Where a small robot's leg meets its body, a ring has to hide the gap and the loop of wires inside it. Take the hip axis and the back of the 2.5 mm body panel as datum. The panel has a round recess of 35.8 mm whose floor lies at 1.3 mm, and it may be pierced there; the wall of the body's frame lies 2.5 mm behind the panel's back. Inside stand a bearing boss of 24.3 mm, up to 7 mm, and two screw heads of 3.8 mm on a 14.2 mm radius, up to 3 mm. A 3 mm wire bundle winds round the boss between 5 and 9 mm. The thigh's flat inner face turns through 45° at 12.3 mm. With the leg off, a technician must be able to pull the ring away by hand to reach the screws. Indoor use, 10,000 a year.

The screw heads decide the diameter. Their outer edges lie at 14.2 + 1.9 = 16.1 mm from the axis, so the bore at the foot is 32.4 mm; with a 1.5 mm wall the outside comes to 35.4 mm, which fits the recess with 0.2 mm all round. Between boss and wall 4 mm is left for the 3 mm bundle.

The ring ends 11.7 mm above the panel's back, 0.6 mm short of the turning thigh, so the gap is hardly seen and nothing rubs. Its last 3.7 mm slope inward by about 2 mm.

It is an ABS moulding with a stepped parting. Two opposite hooks, 4 mm wide and 0.9 mm thick, pass through the panel and end 1.8 mm behind it, 0.7 mm short of the frame. Their barbs stand out 0.55 mm and catch by about 0.35 mm. The barbs slope on both sides, so the ring snaps in and lets go under a firm pull without a tool. Once the leg is on, the thigh keeps it from coming out.

CAD program (build123d, mm):

```python
"""Hip collar. Z is the hip axis and points outward, to the thigh; the back of the body panel lies at z = 43 (BODY_X)."""

from build123d import *

BODY_X = 43
PANEL_FACE = 45.5
COLLAR_SEAT = 44.3
HIP_COLLAR_D = 35.4
HIP_COLLAR_TOP = 54.7
COLLAR_WALL, COLLAR_CONE, COLLAR_SEAM = 1.5, (2.3, 3.7), (0.25, 48.2)
HOOK_W = 4
HOOK_T = 0.9
HOOK_BARB = 0.55
HOOK_TIP = BODY_X - 0.3


def turned(profile, mode=Mode.ADD):
    """Revolves a profile of (radius, level) about Z."""
    with BuildSketch(Plane.XZ) as section:
        Polygon(*profile, align=None)
    return revolve(section.sketch, Axis.Z, mode=mode)


d = HIP_COLLAR_D
top = HIP_COLLAR_TOP

r, (inward, high), (step, seam) = d / 2, COLLAR_CONE, COLLAR_SEAM
with BuildPart() as ring:
    turned([(r - HOOK_T, PANEL_FACE), (r - HOOK_T, HOOK_TIP - 1.5), (r - 0.2, HOOK_TIP - 1.5), (r + HOOK_BARB, HOOK_TIP - 0.2), (r + HOOK_BARB, HOOK_TIP), (r, BODY_X + 0.1), (r, PANEL_FACE)])
    Box(2 * d, HOOK_W, 3 * top, mode=Mode.INTERSECT)
    turned([(r - 0.3, COLLAR_SEAT), (r, COLLAR_SEAT + 0.3), (r, PANEL_FACE), (r - 0.05, seam), (r - 0.05 - step, seam), (r - 0.1 - step, top - high), (r - inward, top),
            (r - inward - COLLAR_WALL, top), (r - inward - COLLAR_WALL + 0.02, top - 0.6), (r - COLLAR_WALL - 0.1, top - high - 0.4), (r - COLLAR_WALL, COLLAR_SEAT)])

result = ring.part
```
